- Shows the tilt of a lidar bracket on a field robot, and spreads the pressure of the two bolts that clamp it.
- Datum: the pivot bolt, M5. The lock bolt, also M5, stands 20 mm straight above it. Both are fixed to the frame.
- The bracket's ear turns behind the pointer. It has a 5.5 mm wide curved slot for the lock bolt, and a scale whose marks begin 27 mm from the pivot, every 2 degrees.
- Bolt heads are 8.5 mm across and must not sink into the slot.
- One pointer on each side of the bracket, so 20 a year.
- The bolts are loosened and tightened by hand in the field, in rain and mud.

Both bolts need a washer, one of them over a slot, and the scale needs a mark that stays with the frame. One flat piece does both. Its two 5.5 mm holes, 20 mm apart, sit on both bolts, so it can't turn with the ear or with a bolt's head.

It is 11 mm wide. That covers the 8.5 mm head. The slot crosses the pointer at right angles, so it bears on the ear on both sides of the slot: for 14.5 mm toward the pivot's hole, and for 4.25 mm toward the tip. Past the lock bolt it runs straight for 2 mm, then narrows to a point at 27 mm, where the marks begin.

Stainless steel 304, 1 mm thick, is laser-cut, tumbled and passivated; it stands the rubbing of bolt heads, where a coating would wear through. The play in both holes can turn the pointer by up to 1.4 degrees either way. That moves its tip by 0.43 mm, or 0.9 degrees on the scale, so two readings of one setting can differ by 1.8 degrees. The scale serves to find a setting again, not to measure it, and the tip must be pushed to the same side each time before the bolts are tightened.

CAD program (CadQuery, mm):

```python
"""Tilt pointer. The washer of both tilt bolts; its tip reads the ear's scale.

The origin is on the pivot bolt's axis, and x points up, to the lock bolt.
"""

import cadquery as cq

M5_HOLE = 5.5
TILT_LOCK_R = 20  # the lock bolt stands over the pivot, and runs in an arc in each ear
TICK_R = 27
POINTER_W, POINTER_T = 11, 1

half, shoulder = POINTER_W / 2, TILT_LOCK_R + 2
result = (
    cq.Workplane("XY")
    .moveTo(0, -half)
    .lineTo(shoulder, -half)
    .lineTo(TICK_R, 0)
    .lineTo(shoulder, half)
    .lineTo(0, half)
    .threePointArc((-half, 0), (0, -half))
    .close()
    .pushPoints([(0, 0), (TILT_LOCK_R, 0)])
    .circle(M5_HOLE / 2)
    .extrude(POINTER_T)
)
```
